This frame carries a 0.7 kg classroom robot car with up to 0.3 kg on its deck; x runs rearward from mid-wheelbase, y right, z up from the floor. Four gearboxes bear on its side walls at y ±45.5, with 9 mm couplers at x ±69, z 30; from each shaft towards the middle come a 4 mm peg at 11 mm, two M3 screws 17.5 mm apart at 20.5 mm and a 5 × 2.4 mm nub at 32 mm, and the motor stalls at 0.2 N m. At z 47 stand M4 pillars on a 64 mm square about x 50, and an electronics stack on M2.5 screws, 44.6 mm square about x −45.5, with a 39 × 34 mm well and 5.6 mm bosses at (−66.9, −15.6) and (−33.2, 19.5) reaching through. Sensors need M4 threads at y ±8, on faces at x −103 (z 28) and z 15.5 (x −92), and 13.5 × 4.2 mm plugs pass the top; 3,000 a year.

The faces that carry things look up, forward, down and to both sides, so one folded sheet can offer them all. I use 1.5 mm 5052-H32 aluminium, which takes a 1.5 mm inside radius, laser-cut and bent six times, then black anodised.

The side walls run down to z 15.5. A stalled motor puts 200 / 17.5 = 11 N on each screw, about 2.5 MPa on the hole's edge. Shaft holes are 10.5 mm, to clear the turning couplers.

The nose folds down over a chamfer, and a 30 mm wide lip turns back under it for the lower sensor. Reliefs 2 mm wide end the side bends, so that the corners don't tear. The sheet is too thin for M4 threads, so the sensor holes are 5.4 mm for clinch nuts. These and the front holes are drilled after folding, so the bends cannot shift them.

The top has a 26 mm hole and 19 × 9 mm slots for plugs. Each side wall also has a figured window.

CAD program (build123d, mm):

```python
"""Chassis."""

from build123d import *

WHEELBASE = 138
WHEEL_D = 60
AXLE_Z = WHEEL_D / 2
GRID = 16
M25_CLEAR = 2.9
M3_CLEAR = 3.4
M4_CLEAR = 4.5
CLINCH_HOLE = 5.4  # M4 self-clinching nut
SHEET, BEND_R = 1.5, 1.5
BEND_OUT = BEND_R + SHEET
NOSE_X, TAIL_X, HALF_WIDTH = -103, 93, 47
TOP_Z, SKIRT_Z = 47, 15.5
NOSE_CHAMFER = 6.5
END_HALF = HALF_WIDTH - SHEET - 0.5  # front and rear wall, between the side walls
FOLD_X = (-91, 87)  # the side walls hang on the top between these
RELIEF, RELIEF_Y, LIP_RELIEF_Z = 2, 43, 19.5
LIP_HALF, LIP_END_X, LIP_HOLE_X = 15, -85, -92  # carries the line sensor
SPARE_D = 3.6
SENSOR_SCREWS = (-GRID / 2, GRID / 2)
SONAR_SCREW_Z = 28
FRONT_HOLES = [(y, SONAR_SCREW_Z + dz) for y in (-32, 22, 32) for dz in SENSOR_SCREWS]
WIRE_HOLE_D = 26
WIRE_SLOT_X, WIRE_SLOT_Y, WIRE_SLOT = -5.5, 32, (19, 9)
NOSE_SLOT_X, NOSE_SLOT_Y, NOSE_SLOT = -85, 23, (20, 5)  # passes a sensor plug
COUPLER_HOLE, PEG_HOLE = 10.5, 4.5
BED_SLOT_X, BED_SLOT = 50, (52, 4)
GRIPPER_WINDOW = [(0, 37.5, 0.5), (3.3, 40.8, 4), (8.8, 40.8, 4.5), (13.3, 27, 1), (17.3, 25, 3), (17.3, 20.5, 2),
                  (15, 19, 0.5), (15, 23, 1), (12, 23, 1), (12, 19, 0.5), (9.7, 21.5, 1.5), (9.8, 26.5, 5), (7, 35.5, 4),
                  (5.2, 37.3, 0.6), (2.7, 32, 1.5), (5.3, 25, 4), (3.8, 20.3, 2), (1, 19.2, 0.5), (1, 26.2, 0.9)]
PILLAR_X, PILLAR_PITCH = 50, 4 * GRID
PILLARS = [(PILLAR_X + i * PILLAR_PITCH / 2, j * PILLAR_PITCH / 2) for i in (-1, 1) for j in (-1, 1)]
MOTOR_SCREW_X, MOTOR_SCREW_PITCH = -20.5, 17.5
PEG_X = -11
NUB_X = -32
STACK_X = -45.5
POST_AT = 22.3
FLOOR = 1.2
BATTERY_SCREWS = [(-21.4, -15.6), (12.3, 19.5)]
CELL, CELL_Y, CELL_GAP = (35, 15, 10), (7.7, -7.7), 0.6  # two 101535 cells side by side
WELL_OUT, WELL_FILLET = CELL_GAP + FLOOR + 0.1, FLOOR / 2  # its outside, from the cells; its inside corners
BOSS_D = 5.6
UP = (Align.CENTER, Align.CENTER, Align.MIN)
DOWN = (Align.CENTER, Align.CENTER, Align.MAX)
QUADRANTS = [(1, 1), (-1, 1), (-1, -1), (1, -1)]


def outline(corners):
    """A face through corners (x, y) or (x, y, radius)."""
    if sum(a[0] * b[1] - a[1] * b[0] for a, b in zip(corners, corners[1:] + corners[:1])) < 0:
        corners = corners[::-1]
    with BuildSketch() as sketch:
        with BuildLine():
            FilletPolyline([c[:2] for c in corners], radius=[c[2] if len(c) > 2 else 0 for c in corners], close=True)
        make_face()
    return sketch.sketch.face()


def both_sides(corners, axis):
    """Corners of one half, followed by their mirror images in coordinate 0 or 1."""
    return corners + [(*(-v if i == axis else v for i, v in enumerate(c[:2])), *c[2:]) for c in corners[::-1] if c[axis]]


def rounded(width, height, radius, at=(0, 0)):
    return outline([(at[0] + i * width / 2, at[1] + j * height / 2, radius) for i, j in QUADRANTS])


def band(points, width):
    """Bent sheet, seen edge on: points run along its outer face, and the sheet lies to their left."""
    with BuildSketch() as section:
        with BuildLine():
            FilletPolyline(points, radius=BEND_OUT)
            offset(amount=SHEET, side=Side.LEFT)
        make_face()
    with BuildPart() as strip:
        extrude(section.sketch, width / 2, both=True)
    return strip.part


def well(grow):
    """The cells' outline in the stack, grown all round."""
    return rounded(CELL[0] + 2 * grow, CELL_Y[0] - CELL_Y[1] + CELL[1] + 2 * grow, grow + 0.4)


def well_lugs(grow):
    """The bosses of the battery board's screws, which run into the well's wall."""
    with BuildSketch() as lugs:
        for x, y in BATTERY_SCREWS:
            SlotCenterPoint((0.7 * x, 0.7 * y), (x, y), BOSS_D + 2 * grow)
    return lugs.sketch.faces()


def chassis_top_holes():
    with BuildSketch() as holes:
        Circle(WIRE_HOLE_D / 2)
        with Locations((WIRE_SLOT_X, -WIRE_SLOT_Y), (WIRE_SLOT_X, WIRE_SLOT_Y)):
            SlotOverall(*WIRE_SLOT)
        with Locations((NOSE_SLOT_X, -NOSE_SLOT_Y), (NOSE_SLOT_X, NOSE_SLOT_Y)):
            SlotOverall(*NOSE_SLOT, rotation=90)
        with Locations((NOSE_SLOT_X, 0)), GridLocations(0, GRID / 2, 1, 3):
            Circle(SPARE_D / 2)
        with Locations((BED_SLOT_X, 0)), GridLocations(0, GRID, 1, 3):
            SlotOverall(*BED_SLOT)
        with Locations(*PILLARS):
            Circle(M4_CLEAR / 2)
        with Locations((STACK_X, 0)):  # under the stack
            add([well(WELL_OUT + WELL_FILLET), *well_lugs(0.4)])
            with GridLocations(2 * POST_AT, 2 * POST_AT, 2, 2):
                Circle(M25_CLEAR / 2)
    return holes.sketch


def side_wall():
    """The flat of a side wall below its bend, in x and z."""
    top = TOP_Z - BEND_OUT
    with BuildSketch() as wall:
        add(outline([(NOSE_X, SKIRT_Z, 1), (TAIL_X, SKIRT_Z, 1), (TAIL_X, top - 0.8, 1), (FOLD_X[1], top - 0.8, 0.7),
                     (FOLD_X[1], top), (FOLD_X[0], top), (FOLD_X[0], top - 0.8, 0.7), (NOSE_X + 4.5, top - 0.8, 2),
                     (NOSE_X, top - 5.3, 2)]))
        add(outline(both_sides(GRIPPER_WINDOW, 0)), mode=Mode.SUBTRACT)
        for end in (-1, 1):
            axle = end * WHEELBASE / 2
            with Locations((axle, AXLE_Z)):
                Circle(COUPLER_HOLE / 2, mode=Mode.SUBTRACT)
            with Locations((axle + end * PEG_X, AXLE_Z)):
                Circle(PEG_HOLE / 2, mode=Mode.SUBTRACT)  # TT gearbox's peg
            with Locations((axle + end * NUB_X, AXLE_Z)):
                SlotOverall(7, 3.6, rotation=90, mode=Mode.SUBTRACT)
            with Locations((axle + end * MOTOR_SCREW_X, AXLE_Z)), GridLocations(0, MOTOR_SCREW_PITCH, 1, 2):
                Circle(M3_CLEAR / 2, mode=Mode.SUBTRACT)
    return wall.sketch


edge = HALF_WIDTH - BEND_OUT
fold_l, fold_mid = FOLD_X[1] - FOLD_X[0], sum(FOLD_X) / 2
with BuildPart() as chassis:
    # top, nose and rear wall
    add(Plane.XZ * band([(TAIL_X, SKIRT_Z), (TAIL_X, TOP_Z), (NOSE_X + NOSE_CHAMFER, TOP_Z),
                         (NOSE_X, TOP_Z - NOSE_CHAMFER), (NOSE_X, SKIRT_Z)], 2 * END_HALF))
    with BuildSketch(Plane.XY.offset(TOP_Z)):  # reliefs where the side bends end
        for side in (-1, 1):
            with Locations((FOLD_X[0] - RELIEF / 2, side * END_HALF), (FOLD_X[1] + RELIEF / 2, side * END_HALF)):
                Rectangle(RELIEF, 2 * (END_HALF - RELIEF_Y))
            with Locations((fold_mid, side * END_HALF)):
                Rectangle(fold_l, 2 * (END_HALF - edge))
    extrude(amount=-SHEET, mode=Mode.SUBTRACT)
    add(Plane.YZ.offset(fold_mid) * band([(HALF_WIDTH, TOP_Z - BEND_OUT - 0.1), (HALF_WIDTH, TOP_Z), (edge - 0.1, TOP_Z)], fold_l))
    add(Plane.YZ.offset(fold_mid) * band([(0.1 - edge, TOP_Z), (-HALF_WIDTH, TOP_Z), (-HALF_WIDTH, TOP_Z - BEND_OUT - 0.1)], fold_l))
    for y in (HALF_WIDTH, SHEET - HALF_WIDTH):
        extrude(Plane.XZ.offset(-y) * side_wall(), SHEET, dir=(0, -1, 0))
    with Locations((NOSE_X, 0, LIP_RELIEF_Z)):
        Box(4 * SHEET, 2 * (LIP_HALF + SHEET), 2 * BEND_OUT, align=DOWN, mode=Mode.SUBTRACT)
    add(Plane.XZ * band([(NOSE_X, LIP_RELIEF_Z), (NOSE_X, SKIRT_Z), (LIP_END_X, SKIRT_Z)], 2 * LIP_HALF))
    extrude(Plane.XY.offset(TOP_Z) * chassis_top_holes(), SHEET, dir=(0, 0, -1), mode=Mode.SUBTRACT)
    with BuildSketch(Plane.YZ.offset(NOSE_X)):
        with Locations(*FRONT_HOLES):
            Circle(SPARE_D / 2)
        with Locations(*[(y, SONAR_SCREW_Z) for y in SENSOR_SCREWS]):
            Circle(CLINCH_HOLE / 2)
    extrude(amount=SHEET, mode=Mode.SUBTRACT)
    with Locations(*[(LIP_HOLE_X, y, SKIRT_Z) for y in SENSOR_SCREWS]):
        Cylinder(CLINCH_HOLE / 2, SHEET, align=UP, mode=Mode.SUBTRACT)

result = chassis.part
```
